A tapered roller bearing needs a part that spaces its 23 rollers and stops them falling outward; it carries no bearing load and turns at up to 1,670 rpm in grease, at up to 120 °C. Heights are from the inner ring's back face. The rollers are 21 mm long, 13.3 mm in diameter at the large end and 12.0 mm at the small; their axes lie at 14.8° and meet on the bearing's axis at 223 mm, with the large ends 223.5 mm from there. Outside them is a raceway of 16.5° half-angle with the same tip, from 8.0 to 30.3 mm; the inner ring's small rib, 95.6 mm across, ends at 29.8 mm. Keep 1 mm off both rings and below 33 mm. At assembly the rollers' small ends must swing out 1.7 mm to admit the inner ring, and afterwards lift no more than about 0.5 mm. Yearly need: 200,000.

Letting the rollers swing out once and then holding them calls for a metal that can be bent shut. The cage is therefore 1.5 mm DC01 sheet, drawn to a dish with its small end spread, punched, and closed in a die over the inner ring. The shape here is the closed one.

The wall slopes at 15.5° and lies outside the rollers' centres, at least 1.9 mm from the outer raceway. The windows taper from 11.8 to 10.8 mm, narrower than the rollers, and are 21.5 mm long for 0.5 mm of endwise shake.

Bevels of 25° on the bars' inner edges stand 0.2 mm off the flanks, so a roller lifts 0.2 / sin 25° = 0.5 mm and then meets a face, not an edge.

The bars are 3.3 mm wide at their narrowest, over twice the sheet. An inward flange stiffens the small end and leaves 2.6 mm around the small rib for grease to enter.

CAD program (FreeCAD, mm):

```python
"""Cage."""

import FreeCAD as App
import Part
from FreeCAD import Vector
from math import cos, radians, sin, tan

APEX = 223  # above the cone's back face
CUP_ANGLE = 16.5
TAPER = 1.7  # half the roller's included angle
ROLLER_ANGLE = CUP_ANGLE - TAPER
ROLLERS = 23
ROLLER_L = 21
LARGE_END = 223.5  # from the apex
SHEET = 1.5
CAGE_D = 124.6
CAGE_ANGLE = 15.5
CAGE_RIM, CAGE_FRONT = 4.5, 32  # above the cone's back face
CAGE_BEND = 3  # inside radius
FLANGE = 4.3
WINDOW_SMALL, WINDOW_LARGE = 10.8, 11.8
WINDOW_CORNER = 0.8
END_PLAY = 0.25
BAR_BEVEL = 25  # on the inner edges of the bars
BAR_PLAY = 0.2  # bevel to roller


def section(outline, across):
    """A face through corners (r, z, radius), with r along the direction across."""
    points = [across * r + Vector(0, 0, z) for r, z, _ in outline]
    bends = []
    for i, (_, _, radius) in enumerate(outline):
        corner = points[i]
        back = (points[i - 1] - corner).normalize()
        ahead = (points[(i + 1) % len(points)] - corner).normalize()
        half = back.getAngle(ahead) / 2
        trim = radius / tan(half)
        middle = corner + (back + ahead).normalize() * (radius / sin(half) - radius)
        bends.append((corner + back * trim, middle, corner + ahead * trim))
    edges = []
    for i, (start, middle, end) in enumerate(bends):
        edges.append(Part.LineSegment(bends[i - 1][2], start).toShape())
        if outline[i][2]:
            edges.append(Part.Arc(start, middle, end).toShape())
    return Part.Face(Part.Wire(edges))


def roller_radius(z):
    return (LARGE_END - z) * tan(radians(TAPER))


def cage_outline():
    a = radians(CAGE_ANGLE)
    knee, wall = CAGE_D / 2 - (CAGE_FRONT - CAGE_RIM) * tan(a), SHEET / cos(a)
    return [
        (CAGE_D / 2 - wall, CAGE_RIM, 0),  # large ring
        (CAGE_D / 2, CAGE_RIM, 0),
        (knee, CAGE_FRONT, CAGE_BEND + SHEET),  # small ring
        (knee - FLANGE, CAGE_FRONT, 0),  # flange
        (knee - FLANGE, CAGE_FRONT - SHEET, 0),
        (knee - wall + SHEET * tan(a), CAGE_FRONT - SHEET, CAGE_BEND),
    ]


def window_outline():
    """Corners (across, along the roller, radius)."""
    low, high = -END_PLAY, ROLLER_L + END_PLAY
    corners = [(-WINDOW_LARGE / 2, low), (WINDOW_LARGE / 2, low), (WINDOW_SMALL / 2, high), (-WINDOW_SMALL / 2, high)]
    return [(*corner, WINDOW_CORNER) for corner in corners]


def window_tool():
    """The room that one window takes, about its roller's axis."""
    ends = []
    for z in (0, ROLLER_L):
        half = (roller_radius(z) + BAR_PLAY) / cos(radians(BAR_BEVEL))
        triangle = [Vector(0, -half, z), Vector(half / tan(radians(BAR_BEVEL)), 0, z), Vector(0, half, z)]
        ends.append(Part.makePolygon(triangle + triangle[:1]))
    bevels = Part.makeLoft(ends, True)
    opening = section(window_outline(), Vector(0, 1, 0)).extrude(Vector(roller_radius(0), 0, 0))
    return bevels.fuse(opening)


# The first roller's place on the cone.
window = (
    window_tool()
    .translated(Vector(0, 0, -LARGE_END))
    .rotated(Vector(0, 0, 0), Vector(0, 1, 0), -ROLLER_ANGLE)
    .translated(Vector(0, 0, APEX))
)
windows = [window.rotated(Vector(0, 0, 0), Vector(0, 0, 1), i * 360 / ROLLERS) for i in range(ROLLERS)]

cage = (
    section(cage_outline(), Vector(1, 0, 0))
    .revolve(Vector(0, 0, 0), Vector(0, 0, 1), 360)
    .cut(windows)
)

result = cage
Part.show(result)
```
